A frying basket must hang over its oil to drain, without being held. Design the piece on the basket's back that hangs it up. Quantity: 4,000 a year.

On the basket, it joins two upright 4 mm wires, 70 mm apart on centres; take the midpoint between them, on their outer side, as datum.

It hangs on a horizontal cover of 1.5 mm sheet. The cover has a slot 76 mm long and 15 mm wide, parallel to the basket's back, whose near edge lies 10 mm in from the cover's front. A lug 12 mm wide stands 6 mm up at the middle of that edge. The uprights lean on the cover's front below. Under the slot, and square to it, run the heater's two 8 mm tubes, 36 mm apart on centres. Their tops lie 13 mm below the cover's upper face at the slot's far edge, and 14 mm below it at 17 mm in from the cover's front.

The full basket pulls with 60 N, of which 56 N is horizontal, away from the slot. Expect hot oil, and a cook who drops the basket in by feel.

A cook who works by feel needs a wide target, so the hook is a loop, not a single prong. One 4 mm wire of 304 stainless is bent to it, 56 mm wide on centres. That leaves 8 mm of play at each end of the slot, and the lug passes easily between the legs.

The legs reach out 14 mm, across the cover's 10 mm front strip, then turn down 12 mm. The basket must rise that far, and 6 mm more to bring the loop over the lug, before it can slip off: 18 mm in all. The down-turned part leans out by 1 mm. A 14 mm drop would add 2 mm to the lift, but its loop would overlap the heater's tubes by 0.1 mm when the basket is pushed home. The 12 mm drop clears them by 1.8 mm.

The wire's ends run sideways to 43 mm from the middle, so each crosses its upright and goes 8 mm past its centre, which gives a sound resistance weld. Each leg stands 7 mm inside its upright: 28 N × 7 mm bends the wire with only 31 N/mm². All bends have a 5 mm radius, which leaves 2.4 mm of straight wire in the drop; 6 mm bends would leave only 0.5 mm.

CAD program (FreeCAD, mm):

```python
"""Basket hook.

The origin is on the wire's centre line, 2 mm out from the brief's datum.
-x points away from the basket, and z points up.
"""

import math

import FreeCAD as App
import Part
from FreeCAD import Vector

RIB_Y = 35
HOOK_W = 56
HOOK_REACH = 14
HOOK_DROP = 12
HOOK_LEAD = 1
WIRE_LAP = 8
FRAME_D = 4
WIRE_R = 5


def both_sides(half):
    """The corners of one half, then their mirror image in y."""
    return half + [(x, -y, z) for x, y, z in reversed(half)]


HOOK_PATH = both_sides(
    [
        (0, RIB_Y + WIRE_LAP, 0),
        (0, HOOK_W / 2, 0),
        (-HOOK_REACH, HOOK_W / 2, 0),
        (-HOOK_REACH - HOOK_LEAD, HOOK_W / 2, -HOOK_DROP),
    ]
)


def rounded_wire(corners, radius):
    """An open wire through the corners, with each bend rounded."""
    points = [Vector(*c) for c in corners]
    edges = []
    start = points[0]
    for before, corner, after in zip(points, points[1:], points[2:]):
        u = (before - corner).normalize()
        v = (after - corner).normalize()
        half_angle = u.getAngle(v) / 2
        setback = radius / math.tan(half_angle)
        bend_start = corner + u * setback
        bend_end = corner + v * setback
        bend_mid = corner + (u + v).normalize() * (radius / math.sin(half_angle) - radius)
        edges.append(Part.LineSegment(start, bend_start).toShape())
        edges.append(Part.Arc(bend_start, bend_mid, bend_end).toShape())
        start = bend_end
    edges.append(Part.LineSegment(start, points[-1]).toShape())
    return Part.Wire(edges)


path = rounded_wire(HOOK_PATH, WIRE_R)

profile = Part.Wire(Part.makeCircle(FRAME_D / 2, Vector(*HOOK_PATH[0]), Vector(0, -1, 0)))
result = path.makePipeShell([profile], True, False)
Part.show(result)
```
